- Draws air into a car turbocharger and throws it outward: 0.14 kg/s or more at a pressure ratio of 2.6, leaving at about 150 °C.
- Datum: the Ø16.7 collar face behind the wheel. The shaft is Ø4.99; a nut with an Ø8.2 face clamps at 28.5 mm with 5,000 N.
- The volute's wall suits a wheel of Ø57 up to 8 mm, then a 10 mm radius to Ø37 at 18 mm.
- Housing behind: a pocket of Ø58.2, its floor rising from 0 near the collar to 3.6 mm at the rim. The diffuser's face is at 5 mm.
- 145,000 rpm, clockwise seen from the inlet; 175,000 for seconds; torque 2 N m.
- Only ordinary stock bar is available. 20,000 a year.

The rim runs at 433 m/s, and at 522 m/s for seconds, so the wheel's own weight is the main load. Aluminium 7075-T6 is the strong, light grade among ordinary bars. It weakens in hot air, so strength at 150 °C remains to be tested.

The disc is only 0.8 mm thick at the rim and swells towards the bore, where the stress peaks. Its rim clears the pocket's wall by 0.6 mm all round, and its front edge lies level with the diffuser.

Nine full blades, 0.9 mm thick, lean into the turn at the inlet and sweep back towards the rim. Root fillets of 1.8 mm spread the load.

The blank is turned to its contour and the passages are milled one by one, which needs no casting tools. The bore is 5 mm, a close sliding fit. There is no key to weaken it: friction under the clamped faces drives the wheel.

The part in CadQuery (millimetres):

```python
"""Compressor wheel."""

import cadquery as cq

EDGE = 0.5
HUB_D = 16.7
INLET_D, COMPRESSOR_BLADES, INLET_TIP, INLET_ROOT = 37, 9, 22, 22.5
CONE_D, CONE_TOP_D, COMPRESSOR_H = 12, 10.5, 28.5
COMPRESSOR_D = 57  # 522 m/s at the rim at 175,000 rpm
RIM_Z, RIM_T, OUTLET_H, HUB_CURVE_Z, HUB_CURVE_R = 4.2, 0.8, 3, 24, 25
BACK_FLARE_D, BACK_FLARE_R = 44, 30  # the back swells toward the bore, where the stress is highest
COMPRESSOR_WRAP = [(4, 47), (8, 44), (12, 39), (16, 30), (20, 14), (24, -10), (28, -38)]  # height, angle
CAMBER = [(3, 0), (16, 0), (24, 0), (30, 8)]  # the blades sweep back toward the rim
VANE_T, VANE_FILLET = 0.9, 1.8
OUTLET_Z, SHROUD_R = RIM_Z + RIM_T + OUTLET_H, (COMPRESSOR_D - INLET_D) / 2
STEM = 5


def bladed(hub, section, wrap, count, contour, blend):
    """A wheel: blades of one section, turned about the axis as they rise, trimmed to the contour and blended into the hub."""
    blade = cq.Solid.makeLoft(
        [section.val().moved(cq.Location((0, 0, z), (0, 0, 1), angle)) for z, angle in wrap]
    )
    blades = cq.Workplane().polarArray(0, 0, 360, count).eachpoint(lambda loc: blade.moved(loc))
    core = hub.revolve()
    wheel = core.union(blades).intersect(contour.revolve())

    def at_hub(edge):
        middle = cq.Vertex.makeVertex(*edge.positionAt(0.5).toTuple())
        return core.val().distance(middle) < 0.001

    return wheel.faces("%BSPLINE").edges().filter(at_hub).fillet(blend)


rim, tip, cone = COMPRESSOR_D / 2, INLET_D / 2, CONE_D / 2
hub = (
    cq.Workplane("XZ")
    .polyline([(rim + 1, RIM_Z + RIM_T), (rim + 1, 0), (0, 0), (0, COMPRESSOR_H), (cone, COMPRESSOR_H), (cone, HUB_CURVE_Z)])
    .radiusArc((rim + 1, RIM_Z + RIM_T), -HUB_CURVE_R)
    .close()
)
front = [(x, y - VANE_T / 2) for x, y in CAMBER]
back = [(x, y + VANE_T / 2) for x, y in CAMBER]
section = cq.Workplane("XY").bezier(front).lineTo(*back[-1]).bezier(back[::-1]).close()
contour = (
    cq.Workplane("XZ")
    .polyline([(tip, OUTLET_Z + SHROUD_R), (tip, INLET_TIP), (cone, INLET_ROOT), (CONE_TOP_D / 2, COMPRESSOR_H - EDGE),
               (CONE_TOP_D / 2 - EDGE, COMPRESSOR_H), (STEM / 2, COMPRESSOR_H), (STEM / 2, 0), (HUB_D / 2, 0)])
    .radiusArc((BACK_FLARE_D / 2, RIM_Z), BACK_FLARE_R)
    .lineTo(rim, RIM_Z)
    .lineTo(rim, OUTLET_Z)
    .radiusArc((tip, OUTLET_Z + SHROUD_R), SHROUD_R)
    .close()
)

result = bladed(hub, section, COMPRESSOR_WRAP, COMPRESSOR_BLADES, contour, VANE_FILLET)
```
